Two contacts carry the charging current through the rear wall of a submersible vacuum. Please design the contact; at two per vacuum that makes 100,000 a year.

Take the wall's outer face as zero, inward positive. The plastic is moulded round the contact from −1 to 2.5 mm, and resin is poured on inside up to 4.3 mm. Outside, the charger's plug takes a 2 mm round pin in a recess whose rim is at −6 mm; the tip must stay below that rim. Inside, a sprung receptacle for a 2 mm pin sits in a circuit board that spans 7 to 8.6 mm, and the pin should pass right through the board.

Current is 0.4 A at 12.6 V. Allow 20 N from a plug pushed or pulled by hand. Pool water will reach the outer end, so the surface must stay clean.

At 100,000 a year a plain round pin with one upset collar is a job for cold heading: the wire already has the contact's diameter, and little is wasted. Brass C260 heads well and carries 0.4 A easily, at 0.13 A/mm² in a 2 mm pin. Gold plating over a few microns of nickel keeps the outer end clean in pool water; straight on brass, the gold would let zinc and copper through and tarnish.

The pin runs from −5 to 9.8 mm, 14.8 mm in all. Its tip stays 1 mm below the recess's rim, and its tail stands 1.2 mm beyond the board. Both ends are chamfered to enter plug and receptacle.

The collar is 3.6 mm across and 1 mm thick, from 0.25 to 1.25 mm, so the plastic closes over both its faces. At 20 N it presses on the plastic with about 2.8 MPa (20 N / 7 mm²), and the pin can be neither pushed in nor pulled out. It also lengthens the path for any water that creeps along the metal.

CAD program (build123d, mm):

```python
"""Charge pin."""

from build123d import *

X = Vector(1, 0, 0)
Y = Vector(0, 1, 0)
REAR_X = -97
CONTACT_D = 2
BOARD_X = REAR_X + 7
BOARD_T = 1.6


def outline(plane, points):
    """A closed sketch; a point given as [x, y] is the middle of an arc between its neighbours, and one given as (x, y, radius) is a rounded corner."""
    with BuildSketch(plane) as sketch:
        with BuildLine():
            for k, start in enumerate(points):
                after = points[(k + 1) % len(points)]
                if isinstance(after, list):
                    ThreePointArc(start[:2], tuple(after), points[(k + 2) % len(points)][:2])
                elif not isinstance(start, list):
                    Line(start[:2], after[:2])
        make_face()
        for x, y, radius in (point for point in points if len(point) == 3):
            fillet(sketch.vertices().sort_by_distance((x, y, 0))[0], radius)
    return sketch.sketch


def turn(points, axis=Axis.X, mode=Mode.ADD):
    """Revolves (along, radius) points about an axis."""
    side = Y if abs(axis.direction.Y) < 0.9 else X
    plane = Plane(axis.position, x_dir=axis.direction, z_dir=axis.direction.cross(side))
    return revolve(outline(plane, points), axis, mode=mode)


CONTACT_TAIL = BOARD_X + BOARD_T + 1.2 - REAR_X
CHARGE_PIN_PROFILE = [(-5, 0), (-5, CONTACT_D / 2 - 0.2), (-4.7, CONTACT_D / 2), (0.25, CONTACT_D / 2), (0.25, 1.8), (1.25, 1.8), (1.25, CONTACT_D / 2),
                      (CONTACT_TAIL - 0.3, CONTACT_D / 2), (CONTACT_TAIL, CONTACT_D / 2 - 0.2), (CONTACT_TAIL, 0)]

with BuildPart() as pin:
    turn(CHARGE_PIN_PROFILE, Axis.Z)

result = pin.part
```
